A suction fan hangs under a steel deck. We need the enclosure that catches its exhaust and leads it up through two windows in the deck. Datum: fan centre, deck underside z 0, y forward.

The fan is 104 mm across and reaches z −70; its three rubber-mounted ears end 70 mm from the centre. The windows are 50 × 18 mm at (±93, −80), turned 17 degrees with their outer ends forward. The deck has M3 threads at (±35, −109.5), (±133.5, −65), (±101, 12.5) and (0, 66.5). Screw ends may stand slightly proud at (±88, −105.5) and (±66, 62).

Room: x ±141, y −118 to 74, and a plate at z −88, from which two screw ends stand up to z −84 at (±24, 49). Power and signal leads leave forward at x −35 and are sealed there. A 2 mm foam ring will seal the joint. Pressure inside reaches 2 kPa with dirty filters. 4,000 a year.

The deck already makes the roof, so a deep open tub is enough. PP is moulded in a plain two-plate tool; 1 degree of draft lets it release.

It is 82 mm deep. That leaves 6 mm above the plate below, 2 mm above its two screw ends, and 9.5 mm under the fan, where air can turn. The outline is widest at the rear, around both windows, and narrows forward past the fan. Walls and floor are 2.5 mm.

A 3 mm flange takes the seven screws. At 2 kPa the 340 cm² opening is pushed down with 68 N, about 10 N a screw. Inside the flange a step 1.4 mm deep holds the 2 mm foam, so the flange seats hard on the deck while the foam is squeezed by 0.6.

Four shallow pits clear the screw ends. A notch 8 mm deep in the front rim lets the leads out and gives the sealant a pocket.

The part in CadQuery (millimetres):

```python
"""Fan tub. The fan's centre is at x 0, y -70, and the deck's underside at z 266."""

import cadquery as cq


def both(points):
    """Points of the right side, followed by their mirror images."""
    return [*points, *((-p[0], *p[1:]) for p in points[::-1] if p[0])]


PLATE = 3
WALL = 3
LIGHT_WALL = 2.5
CLEAR = {2: 2.4, 3: 3.4, 4: 4.5, 5: 5.5, 6: 6.6, 8: 8.4}
CHASSIS_Z = 175
DECK_Z = 266
CHASSIS_TOP = CHASSIS_Z + PLATE
REAR_COVER_SCREWS = both([(88, -175.5), (159, -100)])
CRADLE_SCREWS = both([(66, -8), (66, 107.5)])
TUB = both([(68, -173), (127, -155), (127, -112), (64, -10)])
TUB_SCREWS = both([(35, -179.5), (133.5, -135), (101, -57.5), (0, -3.5)])

FAN_LEAD_X, TUB_REBATE = -35, 1.4

deck = cq.Workplane("XY", origin=(0, 0, DECK_Z))

rim = (
    cq.Sketch()
    .polygon([*TUB, TUB[0]])
    .vertices(">>Y[1]")
    .fillet(8)
    .reset()
    .vertices("<Y or >Y or >>Y[-2]")
    .fillet(20)
    .reset()
    .wires()
    .val()
    .moved(cq.Location((0, 0, DECK_Z)))
)


def pad(depth, draft, inset=0):
    """Extrudes the rim, set in by inset, down from the deck; it narrows on the way by the draft."""
    wires = rim.offset2D(-inset) if inset else [rim]
    return (
        cq.Workplane("XY", origin=(0, 0, DECK_Z))
        .newObject(wires)
        .toPending()
        .extrude(-depth, taper=draft)
    )


lead_notch = (
    cq.Workplane("XZ", origin=(FAN_LEAD_X, 6, 0))
    .polyline(both([(4, DECK_Z - 8), (4.5, DECK_Z + 1)]))
    .close()
    .extrude(22)
    .edges("|Y and <Z")
    .fillet(3)
)

floor = CHASSIS_TOP + 6
result = (
    pad(DECK_Z - floor, draft=1)
    .union(pad(WALL, draft=1, inset=-11.5))
    .cut(pad(DECK_Z - floor - LIGHT_WALL, draft=1, inset=LIGHT_WALL))
    .cut(pad(TUB_REBATE, draft=2, inset=-2.8))
    .copyWorkplane(deck)
    .pushPoints(TUB_SCREWS)
    .circle((CLEAR[3] + 0.2) / 2)
    .cutBlind(-WALL)
    .copyWorkplane(deck)
    .pushPoints(both(REAR_COVER_SCREWS[:1] + CRADLE_SCREWS[:1]))
    .circle(CLEAR[3] / 2)
    .cutBlind(-1, taper=2)
    .cut(lead_notch)
)
```
